A six-legged indoor toy needs the floor of its hub, screwed from below, with 2.6 mm thread-forming screws whose heads are 4.9 mm across, to six columns 4.8 mm across at radius 28.5 mm, which end 33.3 mm above the ground at 30°, 90° and so on. At 0°, 60° and so on, a 2 mm steel pin, knurled at its lower end, is pressed in from below at radius 31 mm, with that end at 31.2 mm, its upper end held from 62.7 mm up in the frame that carries the columns, and up to 50 N across it; the leg's bearing on it starts at 34.9 mm, and the leg's inner end, at radius 19 mm with its underside at 47.6 mm, must be stopped when it sinks 10° about a level axis at radius 38 mm and height 43 mm. At 0° and 180° a level 2 mm wire, square to the radius at 13.4 mm, reaches 10.8 mm clockwise and 14.2 mm anticlockwise from it as seen from above, and bends upward at the longer end; its axis rises and falls between 25.5 and 30.5 mm, while the upright part leans up to 11° in and out about it; the level part must be kept from moving in or out, and must find its place blind at assembly; stay 15 mm clear of the ground, and plan for 150,000 a year.

Everything here is reached from above or below, so one ABS moulding with a straight draw serves. A floor 1.6 mm thick, its top at 34.8 mm, lies just under the legs' bearings.

Three hollow lumps under alternate legs hold the six screw seats, two to a lump, with the heads sunk. They reach down to 21.5 mm. Short sockets in the floor locate the columns.

Each pin is gripped over 3.5 mm, so 50 N presses on the plastic with about 50/(2 × 3.5) = 7 MPa on average. The leg's bearing pushes mostly at its lower end, 1.85 mm above the grip's middle, so the grip's upper edge sees up to about 50/(2 × 3.5) × (1 + 6 × 1.85/3.5) = 30 MPa; ABS yields at some 40 MPa, so it holds. A rib 1.5 mm thick rises to about 44.5 mm under each leg's inner end as its stop.

The wires run in two deep wells, 2.1 mm wide at the bottom and slightly wider upward for draft, which leaves 0.07 to 0.11 mm at each side over the wires' travel. A funnel at the top catches them as the frame closes. The wells end at 22.8 mm, above the lumps, so the lumps touch a broad obstacle first; a narrow one can pass through the gap between two lumps, 30 mm at that height, and reach a well.

The part in CadQuery (millimetres):

```python
"""Lower hub frame."""

import math
import cadquery as cq

DRAFT = 0.7
CLEAR = 2.9
HEAD_ROOM = 5.4
PIN = 2.0
LEAD = 0.4  # lead-in chamfers
HUB_R = 28.5
HUB_LOW = 34.8
COLUMN_R = 28.5
LUMP_LOW = 21.5
SWING_R, LIFT_R, LIFT_Z = 31, 38, 43
EYE_R = 20.5
EYE_Z = 52
LIFT_STOP = 10
LEG_AZIMUTHS = [0, 60, 120, 180, 240, 300]
COLUMN_AZIMUTHS = [a + 30 for a in LEG_AZIMUTHS]
ROCKER_R = 13.4
ROCKER_Z = 41
ROCKER_L = 13
ROCKER_ENDS = (-10.8, 13.2)
ROCKER_D = 2


def polar(r, angle, start=(0, 0)):
    return (start[0] + r * math.cos(math.radians(angle)), start[1] + r * math.sin(math.radians(angle)))


def bearing(a, b):
    return math.degrees(math.atan2(b[1] - a[1], b[0] - a[0]))


THROW = 2.5


def both_sides(half):
    """The outline whose right half is given."""
    return [*half, *[(-x, y) for x, y in half[::-1]]]


def oblong(x0, x1, y0, y1):
    return cq.Workplane().center((x0 + x1) / 2, (y0 + y1) / 2).rect(x1 - x0, y1 - y0)


def belt(*circles):
    """The outline of a belt laid anticlockwise round circles (centre, radius)."""
    pairs = list(zip(circles, circles[1:] + circles[:1]))
    out = [bearing(a, b) - math.degrees(math.acos((ra - rb) / math.dist(a, b))) for (a, ra), (b, rb) in pairs]
    centre, r = circles[0]
    path = cq.Workplane().moveTo(*polar(r, out[-1], centre))
    for k, ((a, ra), (b, rb)) in enumerate(pairs):
        turn = (out[k] - out[k - 1]) % 360
        path = path.threePointArc(polar(ra, out[k - 1] + turn / 2, a), polar(ra, out[k], a))
        path = path.lineTo(*polar(rb, out[k], b))
    return path.close()


def around(body, angles):
    """Copies of the body, turned about z."""
    return cq.Workplane().newObject([s for a in angles for s in body.rotate((0, 0, 0), (0, 0, 1), a).vals()])


def pad(outline, z0, z1, draft=DRAFT):
    """Extrudes the outline from z0 to z1, narrowing by the draft."""
    return outline.extrude(z1 - z0, taper=draft).translate((0, 0, z0))


def posts(d, z0, z1, spots=((0, 0),), draft=DRAFT):
    """Round posts, d across at z0, narrowing by the draft toward z1."""
    h = abs(z1 - z0)
    start, way = cq.Vector(0, 0, z0), cq.Vector(0, 0, math.copysign(1, z1 - z0))
    if draft:
        post = cq.Solid.makeCone(d / 2, d / 2 - h * math.tan(math.radians(draft)), h, start, way)
    else:
        post = cq.Solid.makeCylinder(d / 2, h, start, way)
    return cq.Workplane().pushPoints(spots).eachpoint(lambda at: post.moved(at))


def lead_in(d, z, way, spots=((0, 0),), by=LEAD):
    """Chamfers the mouth at z of holes that run that way."""
    return posts(d + 2 * by, z, z + way * (by + 0.1), spots, 45)


LIFT_X = LIFT_R - SWING_R
LEVER = SWING_R - EYE_R
NOSE_X = -LEVER - 1.5
NOSE_LOW = EYE_Z - 4.4
SWING_PIN_Z = 31.2
COLUMNS = [polar(COLUMN_R, a) for a in COLUMN_AZIMUTHS]
HIPS = [polar(SWING_R, a) for a in LEG_AZIMUTHS]
UPPER_LEGS, LOWER_LEGS = LEG_AZIMUTHS[1::2], LEG_AZIMUTHS[::2]  # alternate legs; the lumps lie under the first three
ROCKER_AZIMUTHS = (UPPER_LEGS[1], LOWER_LEGS[0])
HUB_UNDER, COLUMN_D, COLUMN_FOOT = HUB_LOW - 1.6, 4.8, HUB_LOW - 1.5  # the columns' feet are the lower frame's pilots
HUB_SEAT = COLUMN_FOOT - 1.6  # for the screws' heads


def tilted(point, angle, about):
    return polar(math.dist(about, point), bearing(about, point) + angle, about)


STOP_BELOW = [tilted((NOSE_X + x, NOSE_LOW), LIFT_STOP, (LIFT_X, LIFT_Z)) for x in (2.1, 0.4)]
WELL_LOW, FUNNEL = ROCKER_Z - ROCKER_L - THROW - 1.6, (32.2, 35.8)


def well(z, grow, funnel=0):
    """The slot for the level part of a wire (ROCKER), which widens where the wire's upright part leans in and out."""
    (t0, t1), leg, web = ROCKER_ENDS, ROCKER_D / 2 + 0.05 + grow, ROCKER_D / 2 + 1.5 + grow
    ends = (t0 - 0.3 - grow - 0.6 * funnel, t1 + ROCKER_D / 2 + 0.3 + grow + 0.4 * funnel)
    half = [(leg + funnel, ends[0]), (leg + funnel, t1 - 5 - grow / 2), (web + funnel / 2, t1 - 3 - grow / 2), (web + funnel / 2, ends[1])]
    return cq.Wire.makePolygon([cq.Vector(ROCKER_R + x, t, z) for x, t in both_sides(half)], close=True)


def well_loft(*sections):
    return cq.Workplane(obj=cq.Solid.makeLoft([well(*s) for s in sections], True))


lump = [(polar(COLUMN_R, -30), 4.2), ((31.5, -5), 5.5), ((31.5, 5), 5.5), (polar(COLUMN_R, 30), 4.2)]
lump_foot = belt(((26, -8), 4), ((31.5, -4.6), 5.2), ((31.5, 4.6), 5.2), ((26, 8), 4))
lump_hollow = belt(((26.2, -7.2), 2.4), ((31.3, -4.4), 3.9), ((31.3, 4.4), 3.9), ((26.2, 7.2), 2.4))
side_hollows = cq.Workplane().pushPoints([(29.2, -11.4), (29.2, 11.4)]).circle(1.45)
inner_hollow = belt(((19.5, -8.1), 1.5), ((20.6, -8.1), 1.5), ((20.6, 8.1), 1.5), ((19.5, 8.1), 1.5))
hub = (
    posts(2 * HUB_R, HUB_LOW, HUB_UNDER)
    .union(around(pad(belt(((22, -5), 3.7), ((SWING_R, 0), 3.7), ((22, 5), 3.7)), HUB_LOW, HUB_UNDER), LOWER_LEGS))
    .union(around(pad(belt(*lump), HUB_LOW, LUMP_LOW + 3, draft=1), UPPER_LEGS))
    .union(around(pad(lump_foot, LUMP_LOW + 3, LUMP_LOW, draft=12), UPPER_LEGS))
    .cut(around(pad(lump_hollow, LUMP_LOW, HUB_UNDER), UPPER_LEGS))
    .cut(around(pad(side_hollows, LUMP_LOW, HUB_UNDER), UPPER_LEGS))
    .cut(around(pad(inner_hollow, LUMP_LOW, HUB_UNDER), UPPER_LEGS))
    .cut(posts(HEAD_ROOM + 0.1, LUMP_LOW, HUB_SEAT, COLUMNS, draft=0.6))
    .cut(posts(CLEAR, HUB_SEAT, HUB_LOW, COLUMNS, draft=0))
    .cut(posts(COLUMN_D + 0.15, COLUMN_FOOT, HUB_LOW, COLUMNS, draft=0))
    .cut(lead_in(COLUMN_D + 0.15, HUB_LOW, -1, COLUMNS))
)

# bosses for the swing pins, with a rib below and the leg's stop above
rib = [(18.7, HUB_LOW), (HUB_R - 1, HUB_LOW), (HUB_R - 1.1, HUB_LOW + 1.5), *[(SWING_R + x, z) for x, z in STOP_BELOW]]
stop = (
    cq.Workplane("XZ")
    .polyline(rib)
    .close()
    .extrude(1, both=True)
    .intersect(pad(oblong(16, HUB_R, -0.75, 0.75), HUB_LOW, NOSE_LOW))
)
hub = (
    hub.union(posts(5.6, HUB_UNDER, SWING_PIN_Z - LEAD, HIPS))
    .union(around(stop, LEG_AZIMUTHS))
    .union(around(pad(oblong(21, SWING_R - 2, -0.7, 0.7), HUB_UNDER, SWING_PIN_Z), LEG_AZIMUTHS))
    .cut(posts(PIN, SWING_PIN_Z - LEAD, HUB_LOW, HIPS, draft=0))
    .cut(lead_in(PIN, SWING_PIN_Z - LEAD, 1, HIPS))
)

# wells for the wires, with funnels that catch them as they hang
well_wall = well_loft((WELL_LOW - 1.1, 1.1, 0), (FUNNEL[0] - 0.6, 1.25, 0), (HUB_LOW - 0.5, 1.25, 1.8), (FUNNEL[1], 1, 1.8))
well_slot = well_loft((WELL_LOW, 0, 0), (FUNNEL[0], 0.08, 0), (FUNNEL[1], 0.08, 2))
hub = hub.union(around(well_wall, ROCKER_AZIMUTHS)).cut(around(well_slot, ROCKER_AZIMUTHS))

result = hub
```
